- Turning body of a palletizing robot, 300 a year. Origin: swing axis at the foot's underside; x forward, z up, mm.
- Swing reducer below: face z = 340, pilot 450, twenty M16 on 486.
- Swing motor: x = −170, face z = 435, pilot 180, four M12 on 215.
- Shoulder axis x = 350, z = 750. Reducer on y = 35: pilot 390, sixteen M16 on 428. Motor bracket on y = 150: pilot 236, twelve M12 on 296.
- Balancer pivot x = −420, z = 660, centred on y = −230, 184 wide between supports; 48 mm pins; pull 32 kN.
- Fork pockets: faces y = ±360, near x = −262, z = 472.
- Stops: 80 kN at 260 from the shoulder axis, and 80 kN at 292 from the swing axis, z = 300.
- Shoulder torque 15 kN m at peak. A gear, 270 across, turns in oil above the reducer.
- A fixed cable tube, 110 across, rises through the deck on the swing axis to z = 438; a shaft seal, 130 × 12, closes the gear chamber round it. Cables are clamped to rim, deck and cheek, and one conduit passes through the cheek's neck at x = 215, z = 471.
- Mastering gauge: M8, upright in the rim at x = −350, y = 0.

Faces point down, up and to both sides, and the loads run between them round a gear chamber. A weldment would need many plates and stress relief, so I cast it in ductile iron, which also stands the shock of the stops.

A round deck covers the gear chamber. From it one cheek rises to the shoulder. Its neck carries the 80 kN × 0.26 m = 21 kN m of a stop, so it is a closed box, with walls of about 34 and 32 mm round a 43 mm core. An open rib section would twist.

Two lugs, 38 mm thick at their bores, rise at the tail for the balancer. Each takes half the pull: 16,000 / (48 × 38) = 9 MPa on the bore. A wedge-shaped dog hangs below the rim for the swing buffers, its flanks splayed by 15° so that they follow their circle.

The cheek's top has a flat on which the casting stands while its underside is milled.

The model, in build123d:

```python
"""Column."""

import math
from typing import NamedTuple
from build123d import *

X, Y, Z = Vector(1, 0, 0), Vector(0, 1, 0), Vector(0, 0, 1)
PITCH = {3: 0.5, 4: 0.7, 5: 0.8, 6: 1.0, 8: 1.25, 10: 1.5, 12: 1.75, 16: 2.0, 20: 2.5, 24: 3.0}  # ISO 261 coarse
DRILL_POINT = 140
LEAD_IN = 0.8
DRAFT = 2
LEAN_OF_DRAFT = math.tan(math.radians(DRAFT))


class Holes(NamedTuple):
    """Like holes in one face. kind: clear, tap, ream, bore (H7, boring head) or seat (H7, milled round)."""
    at: list
    out: Vector
    d: float
    depth: float
    kind: str = "clear"
    blind: bool = False
    sink: tuple = (0, 0)
    fine: float = 0

    @property
    def pitch(self):
        return self.fine or PITCH[self.d]


def polar(radius, angle):
    return radius * math.cos(math.radians(angle)), radius * math.sin(math.radians(angle))


def side_point(xz, y=0):
    """A point of the side view, at a depth y."""
    return Vector(xz[0], y, xz[1])


def facing(at, out):
    return Plane(origin=at, x_dir=Y if abs(Vector(out).X) > 1e-6 and abs(Vector(out).Y) < 1e-6 else X if abs(Vector(out).X) < 1e-6 else Z, z_dir=out)


def circle_of(centre, out, d, count, start=None):
    """Evenly spaced points; they straddle the x axis unless start gives the first one's angle."""
    first = 180 / count if start is None else start
    return [facing(centre, out).from_local_coords(polar(d / 2, first + 360 * k / count)) for k in range(count)]


def tapped(at, out, size, depth):
    return Holes(at, out, size, depth, "tap", True)


def seat(at, out, d, depth, blind=True):
    return Holes([Vector(at)], out, d, depth, "seat", blind)


def dowel_hole(at, out, d, depth):
    return Holes([Vector(at)], out, d, depth, "ream", True)


SHOULDER_OUT, SHOULDER_UP = 350, 750


class Motor(NamedTuple):
    side: float
    corner_d: float
    flange: float
    length: float
    pilot_d: float
    circle: float
    screw: int
    shaft_d: float
    shaft: float
    key: float
    bore: float
    sockets: tuple  # power and resolver, behind the flange face
    hand: int  # the way the sockets are turned


MAIN_MOTOR = Motor(190, 240, 16, 360, 180, 215, 12, 32, 58, 10, 164, (300, 258), 1)  # IEC 60072 flange FF215
MOTOR_PILOT = 4


class Reducer(NamedTuple):
    d: float
    flange: float
    body_d: float
    spigot: float
    body: float
    length: float  # from the case's seat to the carrier's face
    case_screws: tuple  # circle, count, size
    sunk: bool
    carrier_screws: tuple
    through: bool  # the carrier's screws pass through it into the driven link
    pilot_d: float
    shaft_d: float
    ratio: int
    dowel: float  # from the axis, on the carrier's face


SWING = Reducer(520, 50, 450, 10, 125, 135, (486, 20, 16), False, (300, 12, 20), False, 200, 150, 53, 150)
SHOULDER = Reducer(464, 85, 390, 45, 85, 90, (428, 16, 16), True, (190, 12, 20), True, 120, 56, 235, 95)
DOWEL = (10, 24)
BUFFER_STUD = (10, 12)
BUFFER_SEAT = 50
SPLAY = 15  # the long buffers lean inward, so that they follow their circle


def buffer_thread(at, out):
    return tapped([Vector(at)], out, BUFFER_STUD[0], BUFFER_STUD[1] + 2)


def splayed_pair(centre, lug):
    """The threads in both flanks of a wedge whose thick end looks toward -y."""
    return [buffer_thread(centre + X * (hand * lug / 2), Vector(*polar(1, 90 - hand * (90 - SPLAY)))) for hand in (1, -1)]


COLUMN_SEAT_Z = 340
CABLE_TUBE = (110, 96, 255)  # outside, bore, length
CLAMP_HEIGHT = 38
CLAMP_SPAN = 76
CLAMP_PAD = (34, 92)
GAUGE_SPOT = polar(350, 180)
DOG_RADIUS, DOG, DOG_Z = 292, (46, 60), 275


def clamp_spots(centre, out, along):
    """The two screws of a conduit clamp lie across the conduit."""
    across = Vector(out).cross(Vector(along).normalized())
    return [Vector(centre) + across * (way * CLAMP_SPAN / 2) for way in (-1, 1)]


RIM_RADIUS, RIM_Z, DECK_RADIUS, DECK_Z = 435, (345, 365), 315, 430
RIM_FLAT = RIM_RADIUS - 6  # where the casting's two tooling feet are milled off
GEAR_ROOM = (440, 409)  # diameter, ceiling
GEAR_MODULE = 2.5
PINION_TEETH = 30
GEAR_TEETH = 106
GEAR_CENTRES = GEAR_MODULE * (PINION_TEETH + GEAR_TEETH) / 2
SWING_MOTOR = Vector(-GEAR_CENTRES, 0, DECK_Z + 5)
TUBE_SEAL = (CABLE_TUBE[0], 130, 12)  # DIN 3760
A2 = (SHOULDER_OUT, SHOULDER_UP)
CHEEK_RADIUS, CHEEK_Y, CHEEK_OPENING = 248, (35, 150), 236
CHEEK_TOP = SHOULDER_UP + CHEEK_RADIUS - 4  # a flat for the riser, which the casting stands on while its underside is milled
BRACKET_D = 340
BRACKET_CIRCLE = 296
BRACKET_COUNT = 12
BALANCER_PIVOT, BALANCER_Y, LUG_GAP, LUG_WALL, LUG_RADIUS = (-420, 660), -230, 184, 38, 70
LUG_FACES = (BALANCER_Y - LUG_GAP / 2 - LUG_WALL, BALANCER_Y + LUG_GAP / 2 + LUG_WALL)
PIN_FLANGE = (86, 8)
PIN_CIRCLE = 66
TRUNNION_SHOULDER = 48
STOP_RADIUS, STOP_ANGLE = 260, 215
SHOULDER_STOP = side_point(A2, CHEEK_Y[0]) + side_point(polar(STOP_RADIUS, STOP_ANGLE))
STOP_WAY = side_point(polar(1, STOP_ANGLE + 90))
STOP_BLOCK = (140, 45, 84)
STOP_SCREW_X = (-50, 50)
STOP_DOWEL = (20, 35)
FORK_PAD, FORK_PAD_SIZE, FORK_SCREW_X = (-262, 472), (370, 56), (-150, -50, 50, 150)
FORK_PADS = [(side_point(FORK_PAD, -LUG_FACES[0] * out.Y), out) for out in (-Y, Y)]
RIM_CLAMP, DECK_CLAMP, TRUNK_CLAMP = Vector(388, -18, RIM_Z[1] + 4), Vector(215, -70, DECK_Z + 3), Vector(96, 125, 780)
RIM_CLAMP_WAY = Vector(*polar(1, 230))
COLUMN_CLAMPS = [(RIM_CLAMP, Z, RIM_CLAMP_WAY, 8), (DECK_CLAMP, Z, Y, 11), (TRUNK_CLAMP, -X, Y, 24)]  # each pad: face, out, along, depth
COLUMN_CASE_HOLES = tapped(circle_of((0, 0, COLUMN_SEAT_Z), -Z, *SWING.case_screws[:2]), -Z, 16, 34)
COLUMN_UNDER_SEATS = [seat((0, 0, COLUMN_SEAT_Z), -Z, SWING.body_d, SWING.spigot + 1), seat((0, 0, GEAR_ROOM[1]), -Z, TUBE_SEAL[1], TUBE_SEAL[2])]
COLUMN_MOTOR_SEAT = seat(SWING_MOTOR, Z, MAIN_MOTOR.pilot_d, MOTOR_PILOT + 1)
COLUMN_MOTOR_HOLES = tapped(circle_of(SWING_MOTOR, Z, MAIN_MOTOR.circle, 4), Z, 12, 17)
COLUMN_CLAMP_HOLES = [tapped(clamp_spots(at, out, along), out, 6, 14) for at, out, along, _ in COLUMN_CLAMPS]
DOG_THREADS = splayed_pair(Vector(0, -DOG_RADIUS, DOG_Z + BUFFER_SEAT / 2), DOG[1])
COLUMN_GAUGE_HOLE = Holes([Vector(*GAUGE_SPOT, RIM_Z[1])], Z, 8, RIM_Z[1] - RIM_Z[0], "tap", sink=(22, 1))
COLUMN_OIL_HOLE = Holes([Vector(20, -150, DECK_Z)], Z, 16, DECK_Z - GEAR_ROOM[1], "tap", sink=(28, 2), fine=1.5)
CHEEK_CASE_HOLES = tapped(circle_of(side_point(A2, CHEEK_Y[0]), -Y, *SHOULDER.case_screws[:2]), -Y, 16, 36)
CHEEK_SEAT = seat(side_point(A2, CHEEK_Y[0]), -Y, SHOULDER.body_d, SHOULDER.spigot + 1)
CHEEK_STOP_HOLES = [tapped([SHOULDER_STOP + STOP_WAY * x for x in STOP_SCREW_X], -Y, 20, 31), dowel_hole(SHOULDER_STOP, -Y, STOP_DOWEL[0], 19)]
CHEEK_BRACKET_SEAT = seat(side_point(A2, CHEEK_Y[1]), Y, CHEEK_OPENING, 9)
CHEEK_BRACKET_HOLES = tapped(circle_of(side_point(A2, CHEEK_Y[1]), Y, BRACKET_CIRCLE, BRACKET_COUNT), Y, 12, 26)
BRACKET_DOWEL = side_point((BRACKET_CIRCLE / 2, 0), CHEEK_Y[1])
CHEEK_DOWEL = dowel_hole(side_point(A2) + BRACKET_DOWEL, Y, DOWEL[0], 13)
LUG_BORES = [Holes([side_point(BALANCER_PIVOT, y)], out, TRUNNION_SHOULDER, LUG_WALL, "bore") for y, out in zip(LUG_FACES, (-Y, Y))]
LUG_HOLES = [tapped(circle_of(side_point(BALANCER_PIVOT, y), out, PIN_CIRCLE, 4), out, 8, 15) for y, out in zip(LUG_FACES, (-Y, Y))]
COLUMN_FORK_HOLES = [tapped([at + X * x for x in FORK_SCREW_X], out, 16, 24) for at, out in FORK_PADS]


def boss(at, out, d, length, mode=Mode.ADD):
    """A cylinder that starts at a point and runs along out."""
    with Locations(facing(at, out)):
        Cylinder(d / 2, length, align=(Align.CENTER, Align.CENTER, Align.MIN), mode=mode)


def pad(face, out, d, depth, stock=0, draft=False):
    """A round cast pad behind a machined face, which stock raises."""
    lean = LEAN_OF_DRAFT * draft
    spin([(0, -depth), (d + 2 * lean * depth, -depth), (d - 2 * lean * stock, stock), (0, stock)], facing(face, out))


def oblong_pad(face, out, along, size, depth, stock=0, mode=Mode.ADD):
    """A drafted oblong cast pad behind a machined face, which stock raises."""
    grown = LEAN_OF_DRAFT * depth
    with BuildSketch(Plane(Vector(face) - out * depth, x_dir=along, z_dir=out), mode=Mode.PRIVATE) as root:
        RectangleRounded(size[0] + 2 * grown, size[1] + 2 * grown, 8 + grown)
    extrude(root.sketch, depth + stock, dir=out, taper=DRAFT, mode=mode)


def clamp_pad(face, out, along, depth, stock=0, mode=Mode.ADD):
    oblong_pad(face, out, along, CLAMP_PAD, depth, stock, mode)


def block(x, y, z, mode=Mode.ADD):
    """A box between two values on each axis."""
    with Locations((min(x), min(y), min(z))):
        Box(*(abs(b - a) for a, b in (x, y, z)), align=Align.MIN, mode=mode)


def path(points, closed=False):
    """Lines through (u, v) or (u, v, corner radius)."""
    spots, runs = [Vector(p[0], p[1]) for p in points], []
    for k, (spot, given) in enumerate(zip(spots, points)):
        if len(given) < 3 or not closed and k in (0, len(points) - 1):
            runs.append([spot])
            continue
        back, on = (spots[k - 1] - spot).normalized(), (spots[(k + 1) % len(spots)] - spot).normalized()
        half = math.radians(back.get_angle(on)) / 2
        reach = given[2] / math.tan(half)
        runs.append([spot + back * reach, spot + (back + on).normalized() * (given[2] / math.sin(half) - given[2]), spot + on * reach])
    edges = []
    for run, following in zip(runs, runs[1:] + runs[:closed]):
        edges += [Edge.make_three_point_arc(*run)] if len(run) == 3 else []
        edges.append(Edge.make_line(run[-1], following[0]))
    return Wire(edges)


def outline(points):
    face = Face(path(points, closed=True))
    return face if face.normal_at().Z > 0 else -face


def wedge(radius, width, lug):
    """The plan of a lug with splayed flanks, which stands on the y axis with its thick end outward."""
    lean = math.copysign(math.tan(math.radians(SPLAY)), radius)
    flank = [(lug / 2 + lean * off, radius + off) for off in (-width / 2, width / 2)]
    return outline(flank + [(-x, y) for x, y in flank[::-1]])


def apex(before, centre, radius, after):
    """The corner of an anticlockwise outline whose rounding lies about a centre."""
    centre = Vector(*centre)
    a, b = (Vector(*spot[:2]) - centre for spot in (before, after))
    n, m = (v.normalized().rotate(Axis.Z, hand * math.degrees(math.acos(radius / v.length))) for v, hand in ((a, 1), (b, -1)))
    corner = centre + (n + m) * (radius / (1 + n.dot(m)))
    return [before, (corner.X, corner.Y, radius), after]


def slab(face, y0, y1, mode=Mode.ADD, edge=0):
    """A face of the side view, extruded from y0 to y1, with its rims rounded by edge."""
    solid = Solid.extrude(Plane.XZ.offset(-y0) * face, Y * (y1 - y0))
    add(solid.fillet(edge, [e for e in solid.edges() if e.bounding_box().size.Y < 1e-3]) if edge else solid, mode=mode)


def spin(profile, plane=Plane.XY, mode=Mode.ADD):
    """Revolves (diameter, z) or (diameter, z, corner radius) about the plane's normal."""
    half = plane.location * (Plane.XZ * outline([(p[0] / 2, *p[1:]) for p in profile]))
    revolve(half, Axis(plane.origin, plane.z_dir), mode=mode)


def drill_size(holes):
    """Diameter and full depth of the drill that starts a hole."""
    if holes.kind == "tap":
        return round(holes.d - holes.pitch + 0.01, 1), holes.depth + 2.5 * holes.pitch * holes.blind
    return (holes.d - 0.25, holes.depth + 2 * holes.blind) if holes.kind == "ream" else (holes.d, holes.depth)


def drill(*patterns):
    cutters = []
    for holes in patterns:
        r, (sink_d, sink) = holes.d / 2, holes.sink
        if sink:
            wall = [(0, 1), (sink_d / 2, 1), (sink_d / 2, -sink), (r, -sink)]
        elif holes.kind in ("ream", "bore", "seat"):
            wall = [(0, 0), (r + LEAD_IN, 0), (r, -LEAD_IN)]
        else:
            wall = [(0, 0), (r, 0)]
        floor = [(r, -holes.depth), (0, -holes.depth)]
        if holes.blind and holes.kind in ("tap", "ream"):
            core, deep = drill_size(holes)
            floor[1:] = [(core / 2, -holes.depth), (core / 2, -deep), (0, -deep - core / 2 / math.tan(math.radians(DRILL_POINT / 2)))]
        cutter = Solid.revolve(Plane.XZ * outline(wall + floor), 360, Axis.Z)
        cutters += [facing(at, holes.out).location * cutter for at in holes.at]
    add(cutters, mode=Mode.SUBTRACT)


def cheek_outline():
    front, rear = (Vector(*A2) + Vector(*polar(CHEEK_RADIUS, angle)) for angle in (-45, 172))
    with BuildSketch(mode=Mode.PRIVATE) as cheek:
        with BuildLine():
            crown = ThreePointArc(front, (SHOULDER_OUT, SHOULDER_UP + CHEEK_RADIUS), rear)
            throat = PolarLine(front, 150, 225)
            neck = JernArc(throat @ 1, throat % 1, 190, 38)
            back = PolarLine(rear, (rear.Y - (neck @ 1).Y) / math.sin(math.radians(82)), direction=crown % 1)
            Line(back @ 1, neck @ 1)
        make_face()
    return cheek.face()


def swing_dog(mode=Mode.ADD):
    """It hangs from a rib between the reducer's seat and the deck's skirt."""
    for low, width in ((DOG_Z, DOG[0]), (RIM_Z[0] + 5, DOG[0] + 34)):
        extrude(Plane.XY.offset(low) * wedge(-DOG_RADIUS, width, DOG[1]), RIM_Z[1] + 30 - low, mode=mode)


def column_body(stock=0):
    near, far = LUG_FACES
    with BuildPart() as body:
        with BuildPart() as cheek:
            slab(cheek_outline(), CHEEK_Y[0] + 3, CHEEK_Y[1] - 3)
            fillet([e for e in cheek.edges() if e.bounding_box().size.Y < 1e-3 and e.bounding_box().size.Z > 1], 10)
            split(bisect_by=Plane.XY.offset(CHEEK_TOP), keep=Keep.BOTTOM)
        spin([(0, COLUMN_SEAT_Z - stock), (SWING.d + 8, COLUMN_SEAT_Z - stock), (SWING.d + 9, RIM_Z[0]), (2 * RIM_RADIUS, RIM_Z[0]), (2 * RIM_RADIUS - 2, RIM_Z[1], 3),
              (2 * DECK_RADIUS + 40, RIM_Z[1], 4), (2 * DECK_RADIUS, DECK_Z, 12), (0, DECK_Z)])
        tail = [(-545, 452, 5), (-520, 410, 30), (-300, 350), (85, 350), (-10, DECK_Z - 2, 60), (-270, DECK_Z - 2, 30), (-335, 389, 40)]
        slab(outline(tail), near + 8, far - 8)  # it blends into the deck, which takes the balancer's pull
        for y0, y1, toe in ((near + 3, near + LUG_WALL, -50), (far - LUG_WALL, far - 3, -285)):  # its two walls rise to the balancer's pivot
            *foot, front = [(toe + 15, 348)] + [(toe, 504, 25), (-270, 504, 60)] * (toe > -270)
            slab(outline([(-524, 406, 40), (-300, 348), *foot, *apex(front, BALANCER_PIVOT, LUG_RADIUS, (-548, 455, 30))]), y0, y1)
        for y, out in ((near, -Y), (far, Y)):
            pad(side_point(BALANCER_PIVOT, y), out, PIN_FLANGE[0] + 10, 10, stock)
        slab(outline([(-464, 430, 15), (-250, 348), (-35, 348), (-50, 508, 25), (-464, 508, 10)]), -near - LUG_WALL, -near - 6)  # the far pocket's wall and its web
        extrude(Plane.YZ.offset(-100) * outline([(250, DECK_Z - 10), (300, 350), (-near - 10, 350), (-near - 10, 495), (-near - LUG_WALL, 495)]), 30)
        for at, out in FORK_PADS:
            oblong_pad(at, out, X, FORK_PAD_SIZE, 10, stock)
        swing_dog()
        pad(side_point(A2, CHEEK_Y[0]), -Y, SHOULDER.d + 4, 12, stock)
        oblong_pad(SHOULDER_STOP, -Y, STOP_WAY, (STOP_BLOCK[0] + 6, STOP_BLOCK[1] + 12), 46, stock)
        pad(side_point(A2, CHEEK_Y[1]), Y, BRACKET_D, 12, stock)
        oblong_pad(SWING_MOTOR, Z, X, (MAIN_MOTOR.side + 6, MAIN_MOTOR.side + 6), 10, stock)
        for clamp in COLUMN_CLAMPS:
            clamp_pad(*clamp)
    return body.part


def column_gear_room():
    low = DOG_Z - 20
    with BuildPart() as room:
        spin([(SWING.d + 16, low), (2 * DECK_RADIUS + 24, low), (2 * DECK_RADIUS - 30, GEAR_ROOM[1], 10), (SWING.d + 22, GEAR_ROOM[1], 10)])
        extrude(Plane.XY.offset(low) * outline([(-286, -140, 10), (-286, -320, 25), (-30, -320, 10), (-30, -280), (-150, -250), (-250, -140)]), DECK_Z - 32 - low)  # under the tail
        swing_dog(Mode.SUBTRACT)
        for x, y in (((0, RIM_RADIUS), (CHEEK_Y[0] + 3, CHEEK_Y[0] + 37)), ((0, RIM_RADIUS), (CHEEK_Y[1] - 35, CHEEK_Y[1] - 3)), ((-95, -65), (-RIM_RADIUS, 0))):
            block(x, y, (RIM_Z[1], DECK_Z), Mode.SUBTRACT)  # ribs under cheek and tail
        spin([(0, low), (GEAR_ROOM[0] + 4, low), (GEAR_ROOM[0], GEAR_ROOM[1], 4), (CABLE_TUBE[0] + 8, GEAR_ROOM[1]), (CABLE_TUBE[0] + 4, DECK_Z + 40), (0, DECK_Z + 40)])
        spin([(0, -40), (94, -40), (88, 35), (0, 35)], Plane(SWING_MOTOR))
    return room.part


def column_cheek_room():
    near, far = CHEEK_Y
    with BuildPart() as room:
        slab(outline([(92, DECK_Z + 2, 20), (306, DECK_Z + 2, 12), (318, 378, 9), (342, 378, 9), (360, 450, 60), (430, 530), (330, 700), (126, 700)]), near + 37, far - 35, edge=6)  # the neck is a closed box
        boss(side_point(A2), Y, 2 * CHEEK_RADIUS - 2, far + 30, Mode.SUBTRACT)
        for at in CHEEK_STOP_HOLES[0].at:  # metal round the stop's threads
            boss(at, Y, 48, 52, Mode.SUBTRACT)
        floor, groove = near + SHOULDER.spigot + 32, 2 * CHEEK_RADIUS - 36
        spin([(0, near - 20), (SHOULDER.body_d - 8, near - 20), (SHOULDER.body_d - 10, near + 49), (groove, near + 49, 8), (groove, far - 21, 8), (BRACKET_D - 6, far - 21, 6),
              (BRACKET_D - 10, floor, 6), (CHEEK_OPENING - 8, floor), (CHEEK_OPENING - 8, far + 20), (0, far + 20)], facing(side_point(A2), Y))
        boss((140, far - 40, DECK_Z + 58), Y, 40, 60)  # a second print for its core
        boss((DECK_CLAMP.X, near - 20, DECK_CLAMP.Z + CLAMP_HEIGHT), Y, 66, far - near + 40)
    return room.part


with BuildPart() as column:
    add(column_body())
    add([column_gear_room(), column_cheek_room()], mode=Mode.SUBTRACT)
    for way in (-1, 1):
        block((-RIM_RADIUS, RIM_RADIUS), (way * RIM_FLAT, way * (RIM_RADIUS + 1)), (COLUMN_SEAT_Z, DECK_Z), Mode.SUBTRACT)
    drill(COLUMN_CASE_HOLES, *COLUMN_UNDER_SEATS, COLUMN_MOTOR_SEAT, COLUMN_MOTOR_HOLES, *COLUMN_CLAMP_HOLES, COLUMN_GAUGE_HOLE, COLUMN_OIL_HOLE)
    drill(CHEEK_CASE_HOLES, CHEEK_SEAT, *CHEEK_STOP_HOLES, CHEEK_BRACKET_SEAT, CHEEK_BRACKET_HOLES, CHEEK_DOWEL, *LUG_BORES, *LUG_HOLES, *COLUMN_FORK_HOLES, *DOG_THREADS)

result = column.part
```
